Each folding arm of a multirotor starts with a fixed length that joins the hull to the fold joint and carries the cables inside. Radii are from the aircraft's centre.

- Hull end: a split saddle with two 40 mm bores, each 8 mm long, centred at radii 150 and 245 mm. A 4 mm dowel enters from above at 150 mm and sets the arm's roll.
- Fold end: a sleeve bored 40.15 mm, from radius 328 to a floor at 383 mm, with a level 4 mm cross hole at 351 mm for a rivet from each side. Glue fills the gap round the arm.
- Inside: a 14 mm cable loom, held by a soft bung 39 mm across.
- Keep outside radius 120 mm, where the cable plugs are.
- Load: 270 N upward at radius 875 mm.
- Wet outdoor use; as light as possible. 240 a year.

The load is bending, and it peaks where the arm leaves the saddle at radius 249 mm: 270 N × 0.626 m = 169 N m. A round tube suits both bores and leaves the middle free for the loom.

I take 40 mm 7075-T6 tube with a 1.2 mm wall. Its section modulus is 1,378 mm³, so the stress is 123 MPa, about a quarter of yield. It weighs some 100 g.

It is sawn to 243 mm, from radius 140 mm to the floor of the fold's sleeve. That leaves 6 mm beyond the inner saddle wall and seats 55 mm in the sleeve.

The cross hole goes through both sides at mid-height, where bending stress is nil. The dowel hole pierces only the top wall, near the inner end, where the moment has almost gone. Both are reamed in one jig, because their angle to each other sets whether the rotor stands upright. The sawn tube is anodised against the wet before that, so that the film can't tighten the holes.

CAD program (CadQuery, mm):

```python
"""Inner tube, along z from its hull end: z = 0 is at radius 140 mm, and -x is up."""

import cadquery as cq

DOWEL_FIT = 0.02  # the dowel's hole is reamed so much over size to take it
CLAMP_AT = (150, 245)
ROOT_DOWEL = 4
TUBE_D = 40
INNER_WALL = 1.2
FOLD_R = 411
TUBE_START = 140
RIVET_D = 4
FORK_FLOOR = 28
FORK_RIVET = 60


def sleeve(outer, bore, length):
    """A plain tube, washer or ring, standing on z = 0."""
    return cq.Workplane("XY").circle(outer / 2).circle(bore / 2).extrude(length)


def tube(d, wall, length, cross, hole):
    """A tube along z, with cross holes along y at those heights."""
    drills = (
        cq.Workplane("XZ")
        .pushPoints([(0, z) for z in cross])
        .circle(hole / 2)
        .extrude(d, both=True)
    )
    return sleeve(d, d - 2 * wall, length).cut(drills)


INNER_TUBE_L = FOLD_R - FORK_FLOOR - TUBE_START
INNER_TUBE_HOLES, TUBE_DOWEL = [FOLD_R - FORK_RIVET - TUBE_START], (-TUBE_D / 2, 0, CLAMP_AT[0] - TUBE_START)

dowel = cq.Workplane("YZ", origin=TUBE_DOWEL).circle((ROOT_DOWEL + DOWEL_FIT) / 2).extrude(5, both=True)

result = tube(TUBE_D, INNER_WALL, INNER_TUBE_L, INNER_TUBE_HOLES, RIVET_D).cut(dowel)
```
